This housing hangs on a robot's elbow drive and holds the drive that rolls the forearm. Datum: where both axes cross; x along the elbow axis, away from the upper arm; y along the forearm.

- Elbow drive: output face at x −82.5, 58 mm across, eight M8 threads on 42 mm, a 4 mm dowel at 25 mm radius. The upper arm ends at x −86.
- Roll reducer: 90 mm across, seat at y 39, twelve M3 on 84 mm, fitted from the front.
- Motor: 60 mm square, 80 over its corners, flange at y 27, four M4 on 70 mm. It comes out backward with a 56 mm centring ring and a 52 mm wave generator on it.
- A 12 mm stop pin points down at x −75.
- Rear face: a 100 mm cover on four M3 at x ±42, z ±15, and over it a cable bracket on two M4 at x ±12, z 43.
- Peak 204 N m about x; 180 N m of tilt from the forearm, or 255 for an instant if the supply fails.
- Splash. 300 a year, with little money for tooling.

Two drives meet at right angles in one closed shape. Milling it from solid would waste most of a large block, and 300 a year will not pay for a die. It is sand cast in A356 round a core, and the seats are then milled.

The body is a 108 mm barrel with 6 mm walls. A bulkhead from y 27 to 39 carries the motor on one face and the reducer on the other. Its 56 mm bore centres the motor's ring and lets the wave generator out. The rear mouth is 82 mm, 1 mm clear of the motor's corners.

An 86 mm neck runs to the elbow drive. It ends in a floor 16 mm thick, which gives the M8 screws 14 mm to clamp after their spot faces and gives the stop pin solid metal. Those screws are driven from the far side through a 57 mm opening. Their heads span 42 + 13 = 55 mm.

The model, in CadQuery:

```python
"""Elbow housing. J1 is the robot's upright axis, J3 the elbow's, and J4 the forearm's roll."""

import math
import cadquery as cq

ARM_X = 90  # upper tube, right of J1
FORE_X = 215  # forearm, right of J1
BLEND = 5
SLIP = 0.03
LEAD = 0.5  # lead-in chamfer
PITCH = {3: 0.5, 4: 0.7}
CLEAR = {8: 9}
COUNTERBORE = {8: 14}
NOTCH, NOTCH_LONG = 4, 14  # zero notches

J4_MOTOR_PCD = 70
J3_WAVE_LENGTH, J3_WAVE_OUTPUT, J3_WAVE_OUTPUT_PCD = 38.5, 58, 42  # length is to the output face
J3_DOWEL_D, J3_DOWEL_PROUD, J3_DOWEL_Y = 4, 5, 25
J4_WAVE_OD, J4_WAVE_PCD = 90, 84
FORE_COLLAR = 96
R3_X = 4
LIP_X = 39
PEG_D = 12
PEG_DEEP = 18
PEG_OUT = 11
ELBOW_D, ELBOW_BACK, ELBOW_FRONT, NECK_D, ELBOW_WALL = 108, -52, 61, 86, 6
ELBOW_OUTPUT_X = ARM_X + R3_X + J3_WAVE_LENGTH - FORE_X
NECK_FACE, NECK_FLOOR = ELBOW_OUTPUT_X - 2, ELBOW_OUTPUT_X + 16
M4_Y, R4_Y, ELBOW_MOUTH = 27, 39, 82  # the bulkhead's two faces, and the opening for the motor
BULKHEAD_BORE = 56
HATCH_X, HATCH_D, HATCH_BORE, HATCH_PCD = 48, 72, 57, 65  # gives the J3 screws their driver
BACK_BOLTS = [(42, 15), (-42, 15), (-42, -15), (42, -15)]
STRAP_BOLTS = [(-12, 43), (12, 43)]
J4_ZERO = math.cos(math.radians(-67.5)), math.sin(math.radians(-67.5))  # x and z, between two of the collar ring's screws


def turn_x(points):
    """Revolves (x, radius) points about X."""
    return cq.Workplane("XY").polyline(points).close().revolve(360, (0, 0, 0), (1, 0, 0))


def turn_y(points):
    """Revolves (radius, y) points about Y."""
    return cq.Workplane("XY").polyline(points).close().revolve(360, (0, 0, 0), (0, 1, 0))


def tapped(places, m, depth):
    """Blind tapped holes, whose tap drill runs on by two pitches."""
    return places.cboreHole(m - PITCH[m], m, depth, depth + 2 * PITCH[m])


def notch(origin, toward, normal, root, deep):
    """A zero notch in a rim, open from the radius root outward. Each joint has one on either side: at zero, a 4 mm gauge blade drops into both"""
    middle = cq.Vector(*origin) + cq.Vector(*toward).normalized() * (root + NOTCH_LONG / 2)
    plane = cq.Plane(origin=middle.toTuple(), xDir=toward, normal=normal)
    return cq.Workplane(plane).slot2D(NOTCH_LONG, NOTCH).extrude(-deep)


# skin
profile = (
    cq.Sketch()
    .polygon([
        (0, ELBOW_BACK),
        (ELBOW_D / 2 - 4, ELBOW_BACK),
        (ELBOW_D / 2, ELBOW_BACK + 6),
        (ELBOW_D / 2, 46),
        (FORE_COLLAR / 2 + 1, ELBOW_FRONT),
        (0, ELBOW_FRONT),
        (0, ELBOW_BACK),
    ])
    .vertices(cq.selectors.NearestToPointSelector((ELBOW_D / 2, ELBOW_BACK + 6, 0)))
    .fillet(6)
    .reset()
    .vertices(cq.selectors.NearestToPointSelector((ELBOW_D / 2, 46, 0)))
    .fillet(20)
    .reset()
)
neck = cq.Workplane("YZ", origin=(NECK_FACE, 0, 0)).circle(NECK_D / 2).extrude(-NECK_FACE)
skin = (
    cq.Workplane("XY")
    .placeSketch(profile)
    .revolve(360, (0, 0, 0), (0, 1, 0))
    .union(neck)
    .edges(cq.selectors.BoxSelector((-60, -50, -50), (0, 50, 50), boundingbox=True))  # where the neck meets the body
    .fillet(BLEND)
    .union(cq.Workplane("YZ").circle(HATCH_D / 2 + 1).extrude(HATCH_X))
)

# room
bore = ELBOW_D / 2 - ELBOW_WALL
mouth = (ELBOW_MOUTH - 5) / 2
room = (
    turn_y([
        (0, ELBOW_BACK - 1),
        (mouth, ELBOW_BACK - 1),
        (mouth, ELBOW_BACK + 10),
        (bore - 3, ELBOW_BACK + 10),
        (bore, ELBOW_BACK + 13),
        (bore, M4_Y - 5.5),
        (bore - 3, M4_Y - 2.5),
        (0, M4_Y - 2.5),
    ])
    .cut(
        cq.Workplane("XY")
        .box(ELBOW_D - HATCH_X + 10, M4_Y - ELBOW_BACK, 2 * ELBOW_D, centered=(False, False, True))
        .translate((HATCH_X - 10, ELBOW_BACK, 0))
    )
    .union(turn_x([
        (NECK_FLOOR, 0),
        (NECK_FLOOR, NECK_D / 2 - 12),
        (NECK_FLOOR + 3, NECK_D / 2 - 9),
        (-50, NECK_D / 2 - 9),
        (-45, 29.5),
        (-37, 29.5),
        (-37, 0),
    ]))
)
housing = skin.cut(room)

# J3 output
housing = housing.cut(turn_x([
    (NECK_FACE, 0),
    (NECK_FACE, J3_WAVE_OUTPUT / 2 + LEAD),
    (NECK_FACE + LEAD, J3_WAVE_OUTPUT / 2),
    (ELBOW_OUTPUT_X, J3_WAVE_OUTPUT / 2),
    (ELBOW_OUTPUT_X, 0),
]))

# hatch; its seat also clears what stands above the face
housing = housing.cut(turn_x([
    (HATCH_X + 7, 0),
    (HATCH_X + 7, (HATCH_D + 3) / 2),
    (HATCH_X, (HATCH_D + 3) / 2),
    (HATCH_X, HATCH_BORE / 2),
    (HATCH_X - 11, HATCH_BORE / 2),
    (HATCH_X - 11, 0),
]))

# J4 motor
housing = housing.cut(turn_y([
    (0, ELBOW_BACK),
    (ELBOW_MOUTH / 2 + LEAD, ELBOW_BACK),
    (ELBOW_MOUTH / 2, ELBOW_BACK + LEAD),
    (ELBOW_MOUTH / 2, M4_Y),
    (0, M4_Y),
]))

# J4 reducer
housing = housing.cut(turn_y([
    (0, ELBOW_FRONT),
    (J4_WAVE_OD / 2 + LEAD, ELBOW_FRONT),
    (J4_WAVE_OD / 2, ELBOW_FRONT - LEAD),
    (J4_WAVE_OD / 2, R4_Y),
    (BULKHEAD_BORE / 2, R4_Y),
    (BULKHEAD_BORE / 2, M4_Y),
    (0, M4_Y),
]))

# J3 output screws
housing = (
    housing.copyWorkplane(cq.Workplane("YZ", origin=(NECK_FLOOR, 0, 0)))
    .polarArray(J3_WAVE_OUTPUT_PCD / 2, 22.5, 360, 8)
    .cboreHole(CLEAR[8], COUNTERBORE[8], 2, NECK_FLOOR - ELBOW_OUTPUT_X)
)

# hatch screws
hatch_face = cq.Workplane("YZ", origin=(HATCH_X, 0, 0))
housing = tapped(housing.copyWorkplane(hatch_face).polarArray(HATCH_PCD / 2, 45, 360, 4), 3, 7)

# back cover screws and forearm bracket screws
back_face = cq.Workplane("XZ", origin=(0, ELBOW_BACK, 0))
housing = tapped(housing.copyWorkplane(back_face).pushPoints(BACK_BOLTS), 3, 6)
housing = housing.copyWorkplane(back_face).pushPoints(STRAP_BOLTS).hole(4, 11)

# J4 motor screws
motor_face = cq.Workplane("XZ", origin=(0, M4_Y, 0))
housing = tapped(housing.copyWorkplane(motor_face).polarArray(J4_MOTOR_PCD / 2, 45, 360, 4), 4, 7.5)

# J4 reducer screws
reducer_face = cq.Workplane("ZX", origin=(0, R4_Y, 0))
housing = tapped(housing.copyWorkplane(reducer_face).polarArray(J4_WAVE_PCD / 2, 15, 360, 12), 3, 9)

# dowel, stop peg and drain
dowel = (
    cq.Workplane("YZ", origin=(ELBOW_OUTPUT_X - 0.5, J3_DOWEL_Y, 0))
    .circle((J3_DOWEL_D + SLIP) / 2)
    .extrude(J3_DOWEL_PROUD + 1)
)
peg = (
    cq.Workplane("XY", origin=(ARM_X + LIP_X + PEG_OUT - FORE_X, 0, -NECK_D / 2 - 0.5))
    .circle(PEG_D / 2)
    .extrude(PEG_DEEP + 0.5)
)
drain = cq.Workplane("XY", origin=(0, 0, -ELBOW_D / 2 - 0.5)).circle(2).extrude(ELBOW_WALL + 1)
housing = housing.cut(dowel).cut(peg).cut(drain)

# zero notches
housing = housing.cut(notch((NECK_FACE, 0, 0), (0, 1, 1), (-1, 0, 0), NECK_D / 2 - 5, 6))
housing = housing.cut(notch((0, ELBOW_FRONT, 0), (J4_ZERO[0], 0, J4_ZERO[1]), (0, 1, 0), J4_WAVE_OD / 2 - 3, 4))

result = housing
```
